At the shoulders of a walking robot, two side members tie the uprights to a front and a rear crossbar. A carer catches the falling robot by a handle on the rear bar.

From the upright's axis:
- The upright is 25 mm square, and takes one M4 screw.
- The crossbars are 16 mm wide and 25 mm high. They end flush with the upright's outer face, 46 mm ahead and 46 mm behind, and take one M5 screw each.
- None of the three may turn on its screw.
- A vertical M4 stud for trim weights stands 67 mm ahead.
- A catch puts 130 N on each side member, from a handle 113 mm behind.
- One shape should serve both sides. Two a year.

With a single screw at each joint, every crossbar could pivot about it. I therefore mill three grooves, 2 mm deep, across the inner face of a flat bar: 25.1 mm wide for the upright and 16.1 mm for each crossbar. The grooves take the turning and the screws only clamp. The upright is extruded tube, whose width can be off by more than the 0.1 mm of play, so its groove is milled to the measured batch of tube.

The bar is 6061, 139 × 25 × 8 mm. A catch bends it most at the upright, with 130 N × 113 mm = 14.7 N m. There the groove leaves 6 mm of thickness, and a 4.5 mm screw hole goes through it. The section modulus is about 620 mm³, so the stress is 24 MPa.

The front end runs on to 79 mm to take the trim stud, in a 4.5 mm hole drilled down through the bar's height. The rear end stops at 60 mm, 6 mm past its groove.

Everything is symmetrical about the bar's mid-height, so turned over it fits the other side.

The model, in FreeCAD:

```python
"""Frame side."""

import FreeCAD as App
import Part
from FreeCAD import Vector

TUBE = 25
GROOVE_PLAY = 0.1
CLEAR = {1.6: 1.8, 3: 3.4, 4: 4.5, 5: 5.5, 6: 6.6}  # ISO 273
FRAME_ENDS = (-79, 60)
FRAME_T = 8
FRAME_GROOVE = 2
CROSS_T = 16
CROSS_X = 46
STUD_X = -67


def make_frame_side():
    """Grooved on z = 0 for the upright and the two bars; turned over, it serves the other side.

    The upright's axis is at x = 0, the robot's front is toward -x, and the bar's height lies along y.
    """
    bar = Part.makeBox(FRAME_ENDS[1] - FRAME_ENDS[0], TUBE, FRAME_T, Vector(FRAME_ENDS[0], -TUBE / 2, 0))
    corners = [e for e in bar.Edges if e.BoundBox.ZLength > FRAME_T / 2]
    bar = bar.makeFillet(2, corners)

    cuts = []
    for x, width, screw in ((-CROSS_X, CROSS_T, 5), (0, TUBE, 4), (CROSS_X, CROSS_T, 5)):
        groove = width + GROOVE_PLAY
        cuts.append(Part.makeBox(groove, TUBE, FRAME_GROOVE, Vector(x - groove / 2, -TUBE / 2, 0)))
        cuts.append(Part.makeCylinder(CLEAR[screw] / 2, FRAME_T, Vector(x, 0, 0)))
    cuts.append(Part.makeCylinder(CLEAR[4] / 2, TUBE, Vector(STUD_X, -TUBE / 2, FRAME_T / 2), Vector(0, 1, 0)))

    for tool in cuts:
        bar = bar.cut(tool)
    return bar.removeSplitter()


result = make_frame_side()
Part.show(result)
```
